Datum: x from the robot's centre line, y forward from its wheel axle, heights from the shelf's top face.
- Carries a moulded cabin tub and its 50 kg load: 490 N spread out, three times that in a shock.
- It fits between two side walls, 350 mm apart. Each takes M5 screws 24 mm below the top, at y -125, -57, 10 and 55; those at -125 and 10 come through uprights.
- The tub's floor lies on it from y -172 to 116. M4 screws come from above at (±120, -130) and (±100, 80), with no access below.
- The tub has a moulding stub under its floor at (0, 0).
- Room: y -210 to 150; at the front and rear edges, leads pass 34 mm below the top.
- One per robot, 3,000 a year.

A flat 2 mm sheet fails here. The shock puts 1,470 N x 350/8 = 64 N m on it, and 302 mm of flat sheet has 201 mm³: 320 MPa, far past DC01's yield. Flanges folded down 26 mm at front and rear raise that to about 800 mm³ and 80 MPa, and they stay above the leads.

The side flanges are 38 mm deep, so that the M5 screws 24 mm down have metal round them. All four flanges stop 6 mm short of the corners. The corners stay open, with no welding and no clash in the bends.

Nobody can hold a nut inside once the walls are on, so the holes are sized for self-clinching nuts: eight M5 in the sides and four M4 in the top. A 12 mm hole in the middle clears the tub's moulding stub, so the tub lies flat. The part is laser cut, bent four times and zinc plated against spilled drinks.

CAD program (CadQuery, mm):

```python
"""Shelf. Here z = 0 is the ground the robot stands on, and the shelf's top face lies at z = 396."""

import cadquery as cq

GATE_RELIEF = 12
SHEET_T = 2
BEND_R = 2
SIDES = (1, -1)


def both(*points):
    """Points at +x and at -x."""
    return [(s * p[0], *p[1:]) for s in SIDES for p in points]


PROFILE = 20
UPRIGHT_X = 187
UPRIGHT_Y = (-125, 10)
SIDE_WALL_X = UPRIGHT_X - PROFILE / 2 - SHEET_T
SHELF_TOP = 396
SHELF_Y = (-178, 124)
RAIL_Z = 372
LINER_SCREWS = both((120, -130), (100, 80))
LINER_GATE = (0, 0)
SHELF_SCREWS_Y = (-57, 55)

CLINCH_HOLE = {3: 4.2, 4: 5.4, 5: 6.4}


def channel(width, length, height):
    """A bent sheet along y, open below, with its legs standing on z = 0."""
    outer = (
        cq.Workplane("XY")
        .box(width, length, height, centered=(True, True, False))
        .edges("|Y and >Z")
        .fillet(BEND_R + SHEET_T)
    )
    inner = (
        cq.Workplane("XY")
        .box(width - 2 * SHEET_T, length, height - SHEET_T, centered=(True, True, False))
        .edges("|Y and >Z")
        .fillet(BEND_R)
    )
    return outer.cut(inner)


x, (y0, y1), z, zone = SIDE_WALL_X, SHELF_Y, SHELF_TOP, BEND_R + SHEET_T + 2
y_mid = (y0 + y1) / 2

side_walls = channel(2 * x, y1 - y0 - 2 * zone, z - (RAIL_Z - 14)).translate((0, y_mid, RAIL_Z - 14))
end_walls = (
    channel(y1 - y0, 2 * (x - zone), 26)
    .rotate((0, 0, 0), (0, 0, 1), 90)
    .translate((0, y_mid, z - 26))
)
rail_holes = (
    cq.Workplane("YZ")
    .pushPoints([(y, RAIL_Z) for y in UPRIGHT_Y + SHELF_SCREWS_Y])
    .circle(CLINCH_HOLE[5] / 2)
    .extrude(UPRIGHT_X, both=True)
)

shelf = (
    side_walls.union(end_walls)
    .cut(rail_holes)
    .faces(">Z")
    .workplane(origin=(0, 0, z))
    .pushPoints(LINER_SCREWS)
    .hole(CLINCH_HOLE[4], 6)
    .pushPoints([LINER_GATE])
    .hole(GATE_RELIEF, 6)
)

result = shelf
```
